Inside a hollow, welded steel arm the 3 mm lower skin turns through 69°, and its crest points into the arm with a 63 mm radius. As the cockpit that hangs on the arm shakes, the welds at this bend see a stress range of about 40 MPa, and the bend tries to bow outward between the arm's two side walls. The part has to hold the bend in shape. The side walls are flat, parallel and 344 mm apart. The upper skin lies 77 mm from the crest and is welded on last, so everything inside must be welded before that. 60 a year.

The bend needs support across its whole width, from wall to wall. A plate on edge, standing on the crest close beside the line that halves the bend, does that with little material. The program sets its middle 6 mm from that line, toward the arm's outer end. The gap under it is then 0.75 mm at the most, which a fillet weld bridges.

I make it 343.8 mm long, which leaves 0.1 mm at each wall, and 48 mm deep in 6 mm S235. Its stiffness on edge is 6 × 48³ / 12 = 55,300 mm⁴. A 48 mm strip of the 3 mm skin has 108 mm⁴, so the plate decides how far the bend can bow.

It is welded to both walls and to the lower skin. It stops 29 mm short of the upper skin, because no torch could reach a fourth weld once that skin is on. A plain rectangle is enough, cut by laser with no holes and no bends, and it can go in either way round.

The part in FreeCAD (millimetres):

```python
"""Crook diaphragm, drawn lying flat from a corner: x runs from wall to wall, and y from the free edge to the edge that stands on the crest."""

import FreeCAD as App
import Part
from FreeCAD import Vector

SEAM = 0.1  # each sheet stands this far back from a welded seam
ARM_HALF, ARM_PLATE = 180, 8
DIAPHRAGM_T = 6

ARM_IN = ARM_HALF - ARM_PLATE
CROOK_DEPTH = 48

# A plate across the arm, from side plate to side plate
result = Part.makeBox(2 * (ARM_IN - SEAM), CROOK_DEPTH, DIAPHRAGM_T, Vector(0, 0, -DIAPHRAGM_T))
Part.show(result)
```
